- Seals and grips the electrode leads where they enter a small amplifier case on a prosthetic socket.
- Leads: ten in a flat row, each 1.8 mm across, at 2 mm pitch. Their plugs are already fitted and are too large to thread through a close hole.
- Seat: a groove in the case's end wall, 24 mm wide, 6 mm deep and 4 mm long, with R1 lower corners. Lips on both sides leave an opening 21.6 x 4.8 mm.
- The lid closes the groove's open side.
- The leads get tugged as the wearer dresses; sweat and skin oil reach them.
- 10 a year.

Since the leads arrive with their plugs on, the grommet has to open. It is a block of 24 x 6 x 4 mm with a slot for the whole row, and a 0.4 mm cut from the slot to one end. It spreads, slips over the leads and closes again.

The slot is 20.5 mm long for a row 19.8 mm wide, and 1.5 mm high. That is 0.3 mm less than a jacket, so the lid squeezes the rubber onto the leads. A pull goes through the block to the groove's lips, but only as far as the slot holds the jacket. The squeeze is 0.15 mm a side in 2.25 mm of rubber, or 7%, which gives some 0.33 MPa in rubber of 5 MPa modulus. On 2 x 4 mm a lead that is 2.7 N a side, and with a friction of 0.5 it holds about 3 N. With the squeeze alone, a harder tug would reach the plug. The rubber is silicone, which stands sweat and skin oil. At this volume the grommet is knife-cut from 4 mm sheet, with R1 corners to match the groove.

Nor would the squeeze alone seal. The slot of 30 mm² takes 25 mm² of round leads, so about 5 mm² would stay open between the jackets, and the 0.4 mm cut as well. The leads are therefore bonded in: wipe the jackets with alcohol, fill slot and cut with neutral-cure silicone adhesive over the full 4 mm, and let it cure with the lid on. Each jacket then has 23 mm² of bond, which holds 11 N at 0.5 MPa. The adhesive sticks to silicone sheet, but often peels off NBR, which is why the grommet isn't cut from that. Try the bond on a spare lead and an offcut of the sheet first, as silicone doesn't stick to every jacket. To change a lead, cut it out of the adhesive and bond the new one in. A lead that catches in clothing can be pulled harder than 11 N, so tape the leads down along the socket as well.

The part in build123d (millimetres):

```python
"""Grommet, cut from silicone sheet. Silicone adhesive fills slot and cut round the leads."""

from types import SimpleNamespace as Sizes
from build123d import *

GROMMET = Sizes(size=(24, 6), r=1, t=4, slit=(20.5, 1.5), eye=2.6, cut=0.4, lip=1.2)


def panel(xs, ys, r=0):
    """A rectangle between two x and two y."""
    with BuildSketch() as sketch:
        with Locations((sum(xs) / 2, sum(ys) / 2)):
            RectangleRounded(xs[1] - xs[0], ys[1] - ys[0], r) if r else Rectangle(xs[1] - xs[0], ys[1] - ys[0])
    return sketch.sketch


def about(middle, width):
    return middle - width / 2, middle + width / 2


def slab(sketch, z0, z1, mode=Mode.ADD, plane=Plane.XY):
    """Extrudes a sketch between two heights over a plane."""
    extrude(plane.offset(z0) * sketch, amount=z1 - z0, dir=plane.z_dir, mode=mode)


def grommet(*openings):
    with BuildPart() as part:
        slab(panel(about(0, GROMMET.size[0]), about(0, GROMMET.size[1]), GROMMET.r), 0, GROMMET.t)
        for opening in (*openings, panel((0, GROMMET.size[0]), about(0, GROMMET.cut))):
            slab(opening, 0, GROMMET.t, Mode.SUBTRACT)
    return part.part


result = grommet(panel(about(0, GROMMET.slit[0]), about(0, GROMMET.slit[1]), 0.5))
```
